Please design the bottom plate of the box spine in a 50 t transporter. Take the plate's centre as datum.
- Two upright webs, 12 mm thick, stand on it with their outer faces 220 mm either side. They are fillet-welded on the outside.
- End walls close the spine, with inner faces at ±3,930 mm.
- Floors 8 mm thick butt against its long edges, top faces flush, except in the wheel wells, within ±470 mm and from ±2,260 to ±3,200 mm, where the edges are open. They are cut to suit your width.
- Cross walls are welded on at ±470, ±1,470, ±2,260 and ±3,200 mm, so water collects in nine pockets. Drain plugs fit 20 mm holes.
- Nothing may reach more than 20 mm below the top face.

Bending puts 106 kN of pull along it, and twist adds 146 N/mm of shear. It works in rain, and fitters reach under it. We build 10 a year.

This is a long flat plate with modest stress, so I cut it from S355 by laser and weld it in. It measures 480 x 7,860 x 12 mm. The length fills the space between the end walls. The width leaves 20 mm outside each web, which gives the fillet weld a ledge and keeps it apart from the floor's butt weld.

Across a drain hole 460 x 12 mm remains, so the pull makes 19 MPa and the twist 12 MPa. Strength doesn't set the thickness; 12 mm stays within the 20 mm allowed below the top face.

Each of the nine pockets needs its own way out, so there are nine 20 mm holes on the centre line, at 0, ±980, ±1,890, ±2,730 and ±3,575 mm. The outer edges of both faces are broken by 0.5 mm for the hands that reach under; the drain plugs cover the edges of the holes.

CAD program (build123d, mm):

```python
"""Belly plate. The origin is at the centre of its lower face, with y along it."""

from build123d import *

LENGTH = 8000
GROOVE = 60
EDGE_BREAK = 0.5  # at 45 degrees, on the cut edges that a hand meets; small pieces are tumbled instead
SEAMS = (490, 1470, 2310, 3150)
WALL_T = 10
WEB_T = 12
BELLY_X = 240
WALL_Y = LENGTH / 2 - GROOVE
INNER_Y = WALL_Y - WALL_T
DRAIN_D = 20
DOWN = (Align.CENTER, Align.CENTER, Align.MAX)


def four(x, y):
    return [(-x, -y), (x, -y), (x, y), (-x, y)]


def both(values):
    return [-v for v in reversed(values)] + list(values)


def outline(points):
    """A polygon of (x, y) or (x, y, corner radius)."""
    if sum(a[0] * b[1] - a[1] * b[0] for a, b in zip(points, points[1:] + points[:1])) < 0:
        points = points[::-1]
    with BuildSketch() as sketch:
        Polygon(*[p[:2] for p in points], align=None)
        for x, y, radius in (p for p in points if len(p) > 2):
            fillet(sketch.vertices().sort_by_distance((x, y, 0))[0], radius)
    return sketch.sketch


def top(z):
    return Plane.XY.offset(z)


def holes(plane, points, d, depth, lead_in=0):
    with Locations(*[plane.location * Pos(*p) for p in points]):
        Cylinder(d / 2, depth, align=DOWN, mode=Mode.SUBTRACT)
        if lead_in:
            Cone(d / 2, d / 2 + lead_in, lead_in, align=DOWN, mode=Mode.SUBTRACT)


def block(size, at=(0, 0, 0), radius=0, mode=Mode.ADD):
    """A box that stands on the point at, with rounded upright edges."""
    extrude(Pos(*at) * outline([(x, y, radius) if radius else (x, y) for x, y in four(size[0] / 2, size[1] / 2)]), size[2], mode=mode)


UPPER = (0, 0, 1)
LOWER = (0, 0, -1)


def rims(part, way):
    """The outlines of the faces that lie furthest along way."""
    return [face.outer_wire() for face in part.faces().group_by(Axis((0, 0, 0), way))[-1]]


def cut_outs(part, centres, side):
    """The outlines of the openings at these places in a plate's upper or lower face."""
    wires = part.faces().sort_by(Axis((0, 0, 0), side))[-1].inner_wires()
    return [min(wires, key=lambda wire: (wire.bounding_box().center() - Vector(centre)).length) for centre in centres]


def dressed(blank, *ways, openings=(), sides=(UPPER,)):
    """A cut plate with the edges broken round these faces, and round the openings at these places on these sides."""
    with BuildPart() as plate:
        add(blank)
        wires = [rim for way in ways for rim in rims(plate.part, way)] + [wire for side in sides for wire in cut_outs(plate.part, openings, side)]
        chamfer([edge for wire in wires for edge in wire.edges()], EDGE_BREAK)
    return plate.part


PANEL_EDGES = both([*SEAMS, LENGTH / 2])
PANELS = [((a + b) / 2, b - a) for a, b in zip(PANEL_EDGES, PANEL_EDGES[1:])]  # middle and length
BELLY_DRAINS = [(0, y) for y, _ in PANELS]


def belly_plate():
    with BuildPart() as plate:
        block((2 * BELLY_X, 2 * INNER_Y, WEB_T))
        holes(top(WEB_T), BELLY_DRAINS, DRAIN_D, WEB_T)
    return plate.part


result = dressed(belly_plate(), UPPER, LOWER)
```
